An air hose of 10 mm and a cable of 6 mm pass down the middle of a robot's wrist, through a gear room full of grease. A tube must keep the two apart while it turns with the tool flange at up to 50 rpm. Heights are from the seat in the flange: a 50 mm bore runs 11 mm up from it, and below it lies a recess 54 mm wide and 4 mm deep, from which nothing may stand out. The reducer's hollow shaft leaves 56 mm. A lip seal for 50 mm runs between 156 and 163 mm, and a rotary union clamps round the top 16 mm, which end at 183 mm. We build 300 a year.

The outside has two jobs that need different sizes: it must grip the flange and pass freely through everything else. Only the first 11 mm are 50.08 mm in diameter and are pressed into the flange, which also seals that joint. Above, the tube is 49.9 mm, so it slides through the bore without being scored before it reaches the seal.

A collar of 53 mm, 4 mm thick, stops the sleeve at its depth and fills the recess flush. The top is chamfered to lead it under the seal's lip.

The bore is 41.3 mm, ample for hose and cable, and leaves a wall of 4.3 mm. In the hollow shaft there are 3 mm of clearance all round.

It is turned from C45 tube. Press seat and seal track are ground, as a turned surface would wear the lip and let grease through.

CAD program (CadQuery, mm):

```python
"""Wrist sleeve."""

import cadquery as cq

PRESS = 0.08
TRAY_Z = -100
WRIST_OUT_Z = -252
TOOL_Z = -275
WRIST_SLEEVE_D = 50
WRIST_COLLAR_D, SLEEVE_COLLAR_T = 53, 4
UNION_Z = TRAY_Z + 20  # the sleeve's end, which carries the rotary union
TOOL_PILOT_DEPTH = 8
COLLAR_SEAT_Z = TOOL_PILOT_DEPTH + SLEEVE_COLLAR_T


def cable_sleeve_profile(d, bore, collar, seat, length):
    """Only the seat is pressed in; the seal's track passes the hole freely."""
    tight, track = (d + PRESS) / 2, d / 2 - 0.05
    return [
        (bore / 2, -SLEEVE_COLLAR_T),
        (collar / 2, -SLEEVE_COLLAR_T),
        (collar / 2, 0),
        (tight, 0),
        (tight, seat),
        (track, seat + 2),
        (track, length - 3),
        (d / 2 - 1, length),
        (bore / 2, length),
    ]


WRIST_SLEEVE = cable_sleeve_profile(
    WRIST_SLEEVE_D,
    41.3,
    WRIST_COLLAR_D,
    WRIST_OUT_Z - TOOL_Z - COLLAR_SEAT_Z,
    UNION_Z - TOOL_Z - COLLAR_SEAT_Z,
)

result = cq.Workplane("XZ").polyline(WRIST_SLEEVE).close().revolve(360, (0, 0, 0), (0, 1, 0))
```
